This is the fixed foot of a floor-mounted robot arm, 400 a year, in a workshop with dust and coolant spray. Heights are from the floor, the rest from the vertical turning axis. A reducer's fixed output, 150 mm across with eight M10 threads on a 120 mm circle, sits at 140 mm. Its turning case, 222 mm across, lies above, and the turntable's underside, with a skirt of 342 mm bore, starts at 251. A 50 mm cable sleeve passes up the axis. Behind, a 197 × 226 mm connector panel stands upright, 288 mm from the axis. A 20 mm stop pin is held between 185 and 225 mm height, 193 mm behind the axis, and may be struck sideways with 26 kN. Overturning reaches 5 kN m when the arm overruns into its stop. The floor area is 500 × 600 mm, and the floor takes M16 bolts.

The loads are modest for the size. 5 kN m on a drum 354 mm across with a 7 mm wall makes about 8 MPa, so castability sets the wall. Weight does no harm at the floor, and grey iron casts well round one core that forms drum and connector box together. A welded base would need many fitted plates.

A deck inside carries the reducer in a 150 mm seat, with the screws coming from below. The foot is 412 mm square and relieved 4 mm deep under the middle of each side, so it stands on its corners. Its eight M16 bolts see at most about 5.7 kN each from overturning, when the pull is toward a corner.

The stop pin sits in a 48 mm wide boss, under a 28 mm well that gives it room to bend. An 8 mm hole below lets it be knocked out. An upstand of 340 mm runs 1 mm inside the turntable's skirt and turns spray away. Water that still gets in leaves by holes at deck level. The deck's four holes are drilled 6.8 mm, so that M6 screws can hold the casting down for machining, and are then tapped M8. The two in the drum's wall are drilled 5 mm and tapped M6. The program draws them at the threads' full 8 and 6 mm. All six are closed with set screws, or water would reach the connectors.

CAD program (build123d, mm):

```python
"""Base."""

import math
from dataclasses import dataclass
from functools import cache
from build123d import *

PITCH = {3: 0.5, 4: 0.7, 5: 0.8, 6: 1, 8: 1.25, 10: 1.5, 12: 1.75}
CLEARANCE = {3: 3.4, 4: 4.5, 5: 5.5, 6: 6.6, 8: 9, 10: 11, 12: 13.5}
STOCK, THIN_STOCK = 3, 2  # left on castings for machining
DRAFT = 1.2
COVER_DRAFT = 2
LEAD = 0.6  # lead-in chamfer of seats and spigots
GASKET_GAP = 0.8


def ring(pcd, count, start=0):
    return tuple(polar(pcd / 2, start + 360 * k / count) for k in range(count))


def polar(radius, angle):
    return radius * math.cos(math.radians(angle)), radius * math.sin(math.radians(angle))


def grid(xs, ys):
    return tuple((x, y) for x in xs for y in ys)


@dataclass(frozen=True)
class Bolts:
    """Cap screws along z at the spots: their thread starts at the level "face", and their heads bear "grip" further on, toward "way"."""
    d: int
    length: int
    spots: tuple
    face: float
    grip: float
    way: int = 1
    through: float = 0  # thickness of a wall that is tapped right through

    @property
    def head(self):
        return self.face + self.way * self.grip

    @property
    def depth(self):
        return self.through or self.length - self.grip + math.ceil(1.5 * PITCH[self.d])

    @property
    def drilled(self):
        return self.through or self.depth + 2 * PITCH[self.d]


@dataclass(frozen=True)
class Dowel:
    """A pin along z that stands half its length to each side of the level "face". A diamond pin's head enters a hole of "head" across."""
    d: int
    length: int
    spot: tuple
    face: float
    head: int = 0


@dataclass(frozen=True)
class Seal:
    """An O-ring in a recess under the level "face"; what is bolted on from the side "way" squeezes it by a fifth."""
    bore: int
    cord: float
    face: float
    way: int = 1
    spot: tuple = (0, 0)

    @property
    def recess(self):
        return self.bore + 2 * self.cord + 1

    @property
    def floor(self):
        return self.face - self.way * 0.8 * self.cord


@dataclass(frozen=True)
class Notch:
    """A round-ended notch in a rim, which runs from the level "face" toward "way"."""
    radius: float
    angle: float
    face: float
    way: int
    width: int = 6
    length: int = 6


@dataclass(frozen=True)
class Reducer:
    """Catalogue sizes of a reducer. Levels run along z from the output's face, past the case's nose and its flange, to its tail."""
    output_d: int
    nose_d: int
    flange_d: int
    tail_d: int
    input_d: int
    output: float
    nose: float
    front: float
    back: float
    tail: float
    ratio: int
    grams: int


J1 = Reducer(150, 182, 222, 182, 72, 140, 146, 186, 210, 226, 41, 14600)
SEAL_LEAD = 0.3
J1_INLET = polar(45, 112.5)
UNION_THREAD = 8
CLIP_WALL = 2.5
CLIP_EAR = 2
CLIP_NECK = 7
BOSS_D = 18
BASE_CLIP = 26
BASE_CLIP_BACK = 110
BASE_RUN = 50


def rise(clip):
    """From a clip's seat to the middle of its bundle."""
    return clip / 2 + CLIP_WALL


FOOT, FOOT_CORNER, FOOT_THICK, FOOT_EDGE = 412, 60, 20, 5
RELIEF, RELIEF_DEPTH = 110, 4  # under the middle of each side, so that the foot stands on its corners
ANCHOR_NEAR, ANCHOR_FAR, ANCHOR_D, ANCHOR_SPOT = 131.5, 171.5, 17.5, 34  # M16 floor bolts on ISO 7089 washers
ANCHORS = grid((-ANCHOR_NEAR, ANCHOR_NEAR), (-ANCHOR_FAR, ANCHOR_FAR)) + grid((-ANCHOR_FAR, ANCHOR_FAR), (-ANCHOR_NEAR, ANCHOR_NEAR))
DRUM_R, DRUM_TOP, DRUM_BLEND, IRON_WALL = 177, 250, 10, 7
DRUM_PLUG, DRUM_PLUG_LEVEL, DRUM_PLUG_ANGLES = 6, 90, (14, 242)
BOX_WIDTH, BOX_FLOOR, BOX_TOP, BOX_REAR, BOX_EDGE = 208, 12, 243, 288, 8
BOX_MOUTH, BOX_MOUTH_LOW, BOX_MOUTH_HIGH, BOX_RIM = 166, 32, 222, 14
DECK_LOW, DECK_HIGH, DECK_UNDER, DECK_PAD, DECK_PAD_D, DECK_UNDER_D = 125, 137, 120, 144, 170, 146
FLOOR_MOUTH, FLOOR_PLATE_D, FLOOR_RECESS, FLOOR_PLATE = 304, 330, 7, 2
DRUM_WINDOW, UPSTAND_R, UPSTAND_TOP, UPSTAND_WALL, UPSTAND_RAMP = 130, 170, 258, 6, 9  # the upstand runs inside the turntable's skirt and keeps water out
WEEP_D = 8
DECK_WEEPS = (135, 195)
TOOLING_D = 8
DECK_TOOLING = ring(280, 4, 45)
REAR = Plane((0, 0, 0), x_dir=(-1, 0, 0), z_dir=(0, 1, 0))  # z to the rear, y up
PANEL_THICK = 5
PANEL_MIDDLE = 127
STOP_BACK = 193
STOP_D = 20
STOP_WELL = 28
STOP_KNOCK = 8
STOP_FOOT = 185
STOP_SEAT = 225
STOP_BOSS = 48
STOP_BOSS_LOW = 177
SLEEVE_D = 50
SLEEVE_LIP = 6
DISC_LOW = 251
J1_NOTCHES = Notch(176.5, 180, DRUM_TOP, -1), Notch(176.5, 180, DISC_LOW, 1)
FLOOR_BOLTS = Bolts(4, 8, ring(318, 6), FLOOR_RECESS, FLOOR_PLATE, -1)
PANEL_BOLTS = Bolts(5, 14, grid((-91, 91), (PANEL_MIDDLE - 92, PANEL_MIDDLE, PANEL_MIDDLE + 92)), BOX_REAR, GASKET_GAP + PANEL_THICK)
BASE_CLIP_BOLTS = Bolts(5, 10, ((-rise(BASE_CLIP) - CLIP_NECK, BASE_CLIP_BACK),), BASE_RUN + rise(BASE_CLIP), CLIP_EAR, -1)
BASE_EARTH_BOLTS = Bolts(5, 8, grid((50, 36), (BASE_CLIP_BACK,)), BASE_CLIP_BOLTS.face, 1, -1)
SLEEVE_BOLTS = Bolts(5, 16, ring(64, 4, 45), DECK_UNDER, SLEEVE_LIP, -1)
J1_OUT_BOLTS = Bolts(10, 35, ring(120, 8), J1.output, J1.output - DECK_UNDER, -1)
J1_DOWEL = Dowel(8, 20, polar(60, 22.5), J1.output, 10)
SLEEVE_SEAL = Seal(SLEEVE_D, 2, DECK_UNDER, -1)
J1_OUT_SEAL = Seal(98, 2, J1.output)
CUT = Mode.SUBTRACT
UP = (Align.CENTER, Align.CENTER, Align.MIN)


def slope(height, angle=DRAFT):
    return abs(height) * math.tan(math.radians(angle))


def discs(d, a, b, spots=((0, 0),), on=Plane.XY, mode=Mode.ADD):
    """Cylinders from level a to level b of a plane."""
    with Locations(*[Location(on) * Pos(x, y, min(a, b)) for x, y in spots]):
        Cylinder(d / 2, abs(b - a), align=UP, mode=mode)


def block(xs, ys, zs, on=Plane.XY, mode=Mode.ADD):
    with Locations(Location(on) * Pos(min(xs), min(ys), min(zs))):
        Box(*(abs(b - a) for a, b in (xs, ys, zs)), align=Align.MIN, mode=mode)


def lay(sketch, level=0, on=Plane.XY):
    return sketch.moved(Location(on) * Pos(0, 0, level))


def prism(sketch, a, b, on=Plane.XY, taper=0, mode=Mode.ADD):
    """A sketch extruded from level a to level b; it narrows toward b."""
    extrude(lay(sketch, a, on), amount=abs(b - a), dir=on.z_dir * math.copysign(1, b - a), taper=taper, mode=mode)


def outline(points):
    """A polygon; a third number rounds that corner."""
    with BuildSketch() as sketch:
        corners = [p[:2] for p in points]
        if sum(a[0] * b[1] - a[1] * b[0] for a, b in zip(corners, corners[1:] + corners[:1])) < 0:
            corners.reverse()
        Polygon(*corners, align=None)
        for x, y, radius in (p for p in points if len(p) > 2):
            fillet(sketch.vertices().sort_by_distance((x, y, 0))[0], radius)
    return sketch.sketch


def rounded(width, height, radius, at=(0, 0)):
    with BuildSketch() as sketch, Locations(at):
        RectangleRounded(width, height, radius)
    return sketch.sketch


def spin(section, on=Plane.XY, mode=Mode.ADD):
    """A section of (radius, level) points, revolved about the plane's normal."""
    revolve(outline(section).moved(Location(on) * Location(Plane.XZ)), Axis(on.origin, on.z_dir), mode=mode)


def seat(d, mouth, floor, on=Plane.XY, at=(0, 0), lead=LEAD):
    """A bore with its lead-in."""
    way = math.copysign(lead, floor - mouth)
    section = [(0, mouth), (d / 2 + lead, mouth), (d / 2, mouth + way), (d / 2, floor), (0, floor)]
    spin(section, Plane(Location(on) * Pos(*at)), CUT)


def recess(seal, on=Plane.XY):
    discs(seal.recess, seal.face, seal.floor, (seal.spot,), on, CUT)


def sealed_seat(seal, floor, on=Plane.XY):
    """A pilot's bore with the recess for the O-ring round it."""
    recess(seal, on)
    seat(seal.bore, seal.floor, floor, on, seal.spot, SEAL_LEAD)


def holes(bolts, on=Plane.XY, a=None, b=None):
    discs(CLEARANCE[bolts.d], bolts.face if a is None else a, bolts.head if b is None else b, bolts.spots, on, CUT)


def threads(bolts, on=Plane.XY):
    discs(bolts.d, bolts.face, bolts.face - bolts.way * bolts.depth, bolts.spots, on, CUT)
    if not bolts.through:
        discs(bolts.d - PITCH[bolts.d], bolts.face, bolts.face - bolts.way * bolts.drilled, bolts.spots, on, CUT)


def pin_hole(dowel, way, on=Plane.XY):
    discs(dowel.d, dowel.face, dowel.face + way * (dowel.length / 2 + 1), (dowel.spot,), on, CUT)


def notch(mark, on=Plane.XY):
    slot = rounded(4 * mark.width, mark.width, mark.width / 2 - 0.01, (mark.radius + 1.5 * mark.width, 0))
    prism(slot.moved(Rot(Z=mark.angle)), mark.face - mark.way, mark.face + mark.way * mark.length, on, mode=CUT)


def radial(angle, level, on=Plane.XY):
    """A plane whose normal points away from the axis of "on"."""
    return Plane(Location(on) * Rot(Z=angle) * Pos(Z=level) * Location(Plane.YZ))


BASE_BOSSES, DRUM_END, STOP_SPOT = BASE_CLIP_BOLTS.spots + BASE_EARTH_BOLTS.spots, UPSTAND_TOP + STOCK, ((0, STOP_BACK),)
DRUM_PLUGS = [radial(angle, DRUM_PLUG_LEVEL).offset(DRUM_R + slope(DRUM_TOP - DRUM_PLUG_LEVEL)) for angle in DRUM_PLUG_ANGLES]


@cache
def base_outside():
    with BuildPart() as part:
        foot = rounded(FOOT, FOOT, FOOT_CORNER)
        prism(foot, BOX_FLOOR, FOOT_THICK, taper=COVER_DRAFT)
        fillet(part.edges().group_by(Axis.Z)[-1], FOOT_EDGE)
        prism(foot, BOX_FLOOR, -STOCK, taper=COVER_DRAFT)
        low = DRUM_R + slope(DRUM_TOP - FOOT_THICK)
        spin([(0, BOX_FLOOR), (low + DRUM_BLEND + 2, BOX_FLOOR), (low + DRUM_BLEND + 2, FOOT_THICK), (low, FOOT_THICK, DRUM_BLEND), (DRUM_R - slope(STOCK), DRUM_TOP + STOCK),
              (UPSTAND_R + STOCK, DRUM_TOP + STOCK, 2), (UPSTAND_R + STOCK - slope(UPSTAND_TOP - DRUM_TOP), DRUM_END), (0, DRUM_END)])
        prism(box_section(), 0, BOX_REAR + STOCK, REAR)
    return part.part


def box_section(grow=0):
    """The connector box seen from the rear; its sides lean in."""
    foot, top = BOX_WIDTH / 2 + grow, BOX_TOP + grow
    eaves = foot - slope(top - BOX_FLOOR)
    return outline([(-foot, BOX_FLOOR), (foot, BOX_FLOOR), (eaves, top, BOX_EDGE), (-eaves, top, BOX_EDGE)])


@cache
def base_room():
    # The hollow of drum and box, with the deck for the J1 reducer
    low, half = DRUM_R + slope(DRUM_TOP - FOOT_THICK), BOX_WIDTH / 2 - IRON_WALL
    inner = lambda z: DRUM_R + slope(DRUM_TOP - z) - IRON_WALL
    with BuildPart() as part:
        prism(rounded(2 * half, 2 * (BOX_REAR - BOX_RIM), BOX_EDGE), FOOT_THICK, BOX_TOP - IRON_WALL, taper=DRAFT)
        prism(rounded(2 * half, 2 * (BOX_REAR - BOX_RIM), BOX_EDGE), FOOT_THICK, FOOT_THICK + 1)
        block((-FOOT, FOOT), (-FOOT, 0), (0, DRUM_TOP), mode=CUT)
        spin([(0, 0), (low, 0), (low, FOOT_THICK), (DRUM_R, DRUM_TOP + STOCK), (0, DRUM_TOP + STOCK)], mode=CUT)
        prism(rounded(STOP_BOSS, 2 * STOP_BOSS, STOP_BOSS / 2 - 1, (0, STOP_BACK - STOP_BOSS / 2)), STOP_BOSS_LOW, BOX_TOP, mode=CUT)
        prism(rounded(BOX_MOUTH, BOX_MOUTH_HIGH - BOX_MOUTH_LOW, BOX_EDGE, (0, PANEL_MIDDLE)), BOX_REAR - 3 * BOX_RIM, BOX_REAR + STOCK, REAR)
        bore, pad, under = SLEEVE_D / 2 - STOCK, DECK_PAD_D / 2, DECK_UNDER_D / 2
        spin([(0, -STOCK), (FLOOR_MOUTH / 2, -STOCK), (FLOOR_MOUTH / 2, FOOT_THICK), (inner(FOOT_THICK), FOOT_THICK, 5), (inner(DECK_LOW), DECK_LOW, 5),
              (under, DECK_LOW, 3), (under, DECK_UNDER - STOCK), (bore, DECK_UNDER - STOCK), (bore, J1.output + STOCK), (J1.output_d / 2 - STOCK, J1.output + STOCK),
              (J1.output_d / 2 - STOCK, DECK_PAD + STOCK), (pad, DECK_PAD + STOCK), (pad, DECK_HIGH, 3), (inner(DECK_HIGH), DECK_HIGH, 5), (inner(DRUM_TOP), DRUM_TOP - UPSTAND_RAMP),
              (UPSTAND_R - UPSTAND_WALL, DRUM_TOP), (UPSTAND_R - UPSTAND_WALL, DRUM_END), (0, DRUM_END)])
        prism(rounded(DRUM_WINDOW, DECK_UNDER - BOX_MOUTH_LOW, BOX_EDGE, (0, (DECK_UNDER + BOX_MOUTH_LOW) / 2 - 2)), DECK_PAD_D / 2, STOP_BACK, REAR)
        discs(BOSS_D, BASE_CLIP_BOLTS.face - STOCK, DECK_LOW + 1, BASE_BOSSES, mode=CUT)
    return part.part


with BuildPart() as part:
    add(base_outside())
    add(base_room(), mode=CUT)
    block((-FOOT, FOOT), (-FOOT, FOOT), (0, -STOCK), mode=CUT)
    spin([(0, UPSTAND_TOP), (UPSTAND_R, UPSTAND_TOP), (UPSTAND_R, DRUM_TOP), (FOOT, DRUM_TOP), (FOOT, DRUM_END), (0, DRUM_END)], mode=CUT)
    block((-FOOT, FOOT), (BOX_REAR, FOOT), (0, DRUM_TOP), mode=CUT)
    discs(DECK_PAD_D + 1, DECK_PAD, DECK_PAD + STOCK, mode=CUT)
    discs(DECK_UNDER_D + 1, DECK_UNDER, DECK_UNDER - STOCK, mode=CUT)
    seat(J1.output_d, DECK_PAD, J1.output)
    sealed_seat(SLEEVE_SEAL, J1.output)
    recess(J1_OUT_SEAL)
    discs(BOSS_D + 2, BASE_CLIP_BOLTS.face, BASE_CLIP_BOLTS.face - STOCK, BASE_BOSSES, mode=CUT)
    discs(FLOOR_PLATE_D + 2, 0, FLOOR_RECESS, mode=CUT)
    discs(ANCHOR_D, 0, FOOT_THICK, ANCHORS, mode=CUT)
    discs(ANCHOR_SPOT, FOOT_THICK - THIN_STOCK, FOOT_THICK + 1, ANCHORS, mode=CUT)
    discs(STOP_WELL, STOP_SEAT, BOX_TOP, STOP_SPOT, mode=CUT)
    seat(STOP_D, STOP_SEAT, STOP_FOOT, at=STOP_SPOT[0])
    discs(STOP_KNOCK, STOP_BOSS_LOW, STOP_FOOT, STOP_SPOT, mode=CUT)
    for angle in DECK_WEEPS:
        discs(WEEP_D, DRUM_R - 2 * IRON_WALL, DRUM_R + IRON_WALL, on=radial(angle, DECK_HIGH + WEEP_D / 2), mode=CUT)
    block((-FOOT, FOOT), (-RELIEF / 2, RELIEF / 2), (0, RELIEF_DEPTH), mode=CUT)
    block((-RELIEF / 2, RELIEF / 2), (-FOOT, FOOT), (0, RELIEF_DEPTH), mode=CUT)
    for plane in DRUM_PLUGS:
        discs(DRUM_PLUG, 1, -IRON_WALL - 1, on=plane, mode=CUT)
    discs(UNION_THREAD, DECK_UNDER, J1.output, (J1_INLET,), mode=CUT)
    discs(TOOLING_D, DECK_LOW, DECK_HIGH, DECK_TOOLING, mode=CUT)
    notch(J1_NOTCHES[0])
    holes(J1_OUT_BOLTS)
    pin_hole(J1_DOWEL, -1)
    for bolts in (FLOOR_BOLTS, SLEEVE_BOLTS, BASE_CLIP_BOLTS, BASE_EARTH_BOLTS):
        threads(bolts)
    threads(PANEL_BOLTS, REAR)

result = part.part
```
